Design the cover for the open side of a small pedestal; 240 are needed a year. It keeps fingers and dirt away from a moving rod joint and comes off for service.

- The opening lies between a lid and a plate, 125 mm apart.
- The cover rests on the upright edges of two walls, each 12.7 mm thick, 134 mm apart over their outer faces.
- Each edge has one M4 threaded hole, at mid-height and in the middle of the wall's thickness.
- Welds with 4 mm legs run along both faces of each wall at top and bottom. The outer ones end near the cover's corners, the inner ones behind its top and bottom edges.
- Behind it, a moving fork passes 3.5 mm from the plane of the wall edges.
- No pressure and no sealing; indoor air.

Nothing loads the cover and nothing may project inward, so it is a flat piece of 1.21 mm 304 sheet. One laser cut makes it, with no bends and no tooling. Stainless needs no paint next to a clean tool.

It measures 122 × 132.5 mm. That leaves 1.5 mm above and below, and keeps the edges 0.75 mm inside the walls' outer faces.

The corners are cut off by 8 mm, which keeps them away from the ends of the outer welds, where a bead may run round the corner. The cuts end 8.75 mm in from the walls' outer faces and don't reach the inner welds, which start 12.7 mm in. Those must end flush with the wall edges or short of them, or the sheet won't lie flat.

Two 4.5 mm holes, 121.3 mm apart, meet the threads in the middle of the wall edges. Two screws are enough for so light a sheet and make it quick to remove. The cover is symmetrical both ways, so it fits either way up and on either side.

CAD program (build123d, mm):

```python
"""Side cover, lying flat: X is its height, Y runs from wall to wall."""

from build123d import *

CLEAR = {4: 4.5, 5: 5.5, 6: 6.6, 16: 17.5}
WALL_H = 125
WALL_T = 12.7
WALL_SPAN = 134
SHEET_T = 1.21
SHEET_GAP = 1.5
SHEET_CORNER = 8


def side_cover_outline():
    with BuildSketch() as outline:
        Rectangle(WALL_H - 2 * SHEET_GAP, WALL_SPAN - SHEET_GAP)
        chamfer(outline.vertices(), SHEET_CORNER)  # clears the ends of the outer welds
        with GridLocations(0, WALL_SPAN - WALL_T, 1, 2):
            Circle(CLEAR[4] / 2, mode=Mode.SUBTRACT)
    return outline.sketch


with BuildPart() as cover:
    extrude(side_cover_outline(), SHEET_T)

result = cover.part
```
